- Covers the rear end of an actuator at the front of a climbing robot, against branches and fingers.
- Datum: the front post's outer edge. u runs forward along the side panel's plane, v inward.
- Three M5 threaded tabs lie flush with v = 0, at u = 35, 61 and 35 mm, and 57, 185 and 341 mm above the lower bow's top.
- Keep clear of plate corners at (71, 28), (89, 60) and (83, 73), and of a gearbox corner at (66, 83).
- Reach round to the opposite side panel, which ends near (45, 104) and runs at 120° to u.
- An upper bow stands 398 mm above the lower one.
- Rain, chips, knocks. It must come off for service. The shop's deburring drum takes up to 250 mm. 10 a year.

The guard carries no working load, so one folded sheet is enough. I use 1.5 mm 5052-H32, which folds to a 1.5 mm inner radius, laser cut and painted black.

The first leg lies on the tabs. The sheet then turns 66° into a 60 mm front and 54° more into a 70 mm return, which runs parallel to the opposite panel. That line passes the nearest plate corner by about 5 mm and ends level with the panel's edge, 23 mm outside it.

A plain return leaves a slot 22 mm wide between its end and the panel's outer face, which lets in fingers and can catch twigs. So it has a third fold at its end: a 17 mm lip toward the panel, which leaves 5 mm. With its screws out, the guard still comes off forward. Past the bows, top and bottom stay open to a finger; the actuator's housing and mounting, which it meets there, stand still.

At 379 mm high it fits between the bows with 5 mm below and 14 mm above. Its holes are 6 mm for M5 screws, to take up the welded tabs' error. The blank is too long for the shop's drum, so its edges are brushed to a 0.3 mm break and its corners rounded to 2 mm.

The part in CadQuery (millimetres):

```python
"""Nose guard, with three folds. x is u + 415, y is v, and z = 0 is the guard's lower edge, 5 above the lower bow's top.
In GUARD_SCREWS s is x, and z counts, as GUARD_Z does, from the lower bow's underside, 30 below its top."""

import math
import cadquery as cq

SIDE_TURN = 30  # the long sides against the nose's direction
POST_W = 35
SHEET = 1.5
EDGE_BREAK, SHEET_CORNER = 0.3, 2  # on sheets and posts that hands or cables meet and that are too large to be tumbled
CLEAR = {3: 3.4, 4: 4.5, 5: 5.5, 6: 6.6, 8: 9}
NOSE_S = 380
NOSE_END = NOSE_S + POST_W
GUARD_Z, GUARD_H, GUARD_S = 35, 379, 490
GUARD_TURN, GUARD_FRONT, GUARD_RETURN = 66, 60, 70  # round the actuator's rear eye
GUARD_LIP = 17  # from the return toward the opposite panel, to 5 off its outer face
GUARD_SCREWS = ((450, 87), (476, 215), (450, 371))  # s, z


def sin(angle):
    return math.sin(math.radians(angle))


def cos(angle):
    return math.cos(math.radians(angle))


def strip(points, radius, t):
    """Section of a folded sheet: the points follow one face, and the metal lies to their right.
    All folds turn left, with the radius on the inside."""
    points = [cq.Vector(*p) for p in points]
    legs = [(b - a).normalized() for a, b in zip(points, points[1:])]
    up = cq.Vector(0, 0, 1)
    inner, outer = [], []
    for p, a, b in zip(points[1:], legs, legs[1:]):
        centre = p + (b - a).normalized() * (radius / math.cos(a.getAngle(b) / 2))
        directions = (a.cross(up), (a - b).normalized(), b.cross(up))
        for arcs, r in ((inner, radius), (outer, radius + t)):
            arcs.append([(centre + d * r).toTuple()[:2] for d in directions])

    first_outer = points[0] + legs[0].cross(up) * t
    last_outer = points[-1] + legs[-1].cross(up) * t
    section = cq.Workplane("XY").moveTo(points[0].x, points[0].y)
    for start, middle, end in inner:
        section = section.lineTo(*start).threePointArc(middle, end)
    section = section.lineTo(points[-1].x, points[-1].y).lineTo(last_outer.x, last_outer.y)
    for start, middle, end in reversed(outer):
        section = section.lineTo(*end).threePointArc(middle, start)
    return section.lineTo(first_outer.x, first_outer.y).close()


def across_sheet(edge, t):
    """Whether this is a short edge at a corner of a sheet's outline."""
    return edge.geomType() == "LINE" and abs(edge.Length() - t) < 0.001


def break_edges(part, t):
    """Both sides of a sheet's outline."""
    return (
        part.faces()
        .filter(lambda face: any(across_sheet(e, t) for e in face.Edges()))
        .edges()
        .filter(lambda e: not across_sheet(e, t))
        .chamfer(EDGE_BREAK)
    )


brushed = True

corner = (GUARD_S + GUARD_FRONT * cos(GUARD_TURN), GUARD_FRONT * sin(GUARD_TURN))
rear = (corner[0] - GUARD_RETURN * sin(SIDE_TURN), corner[1] + GUARD_RETURN * cos(SIDE_TURN))
last = (rear[0] - GUARD_LIP * cos(SIDE_TURN), rear[1] - GUARD_LIP * sin(SIDE_TURN))
guard = (
    strip([(NOSE_END + 1, 0), (GUARD_S, 0), corner, rear, last], SHEET, SHEET)
    .extrude(GUARD_H)
    .edges()
    .filter(lambda e: across_sheet(e, SHEET))
    .fillet(SHEET_CORNER)
)
if brushed:
    guard = break_edges(guard, SHEET)
guard = guard.cut(
    cq.Workplane("XZ")
    .pushPoints([(s, z - GUARD_Z) for s, z in GUARD_SCREWS])
    .circle((CLEAR[5] + 0.5) / 2)
    .extrude(SHEET)
)

result = guard
```
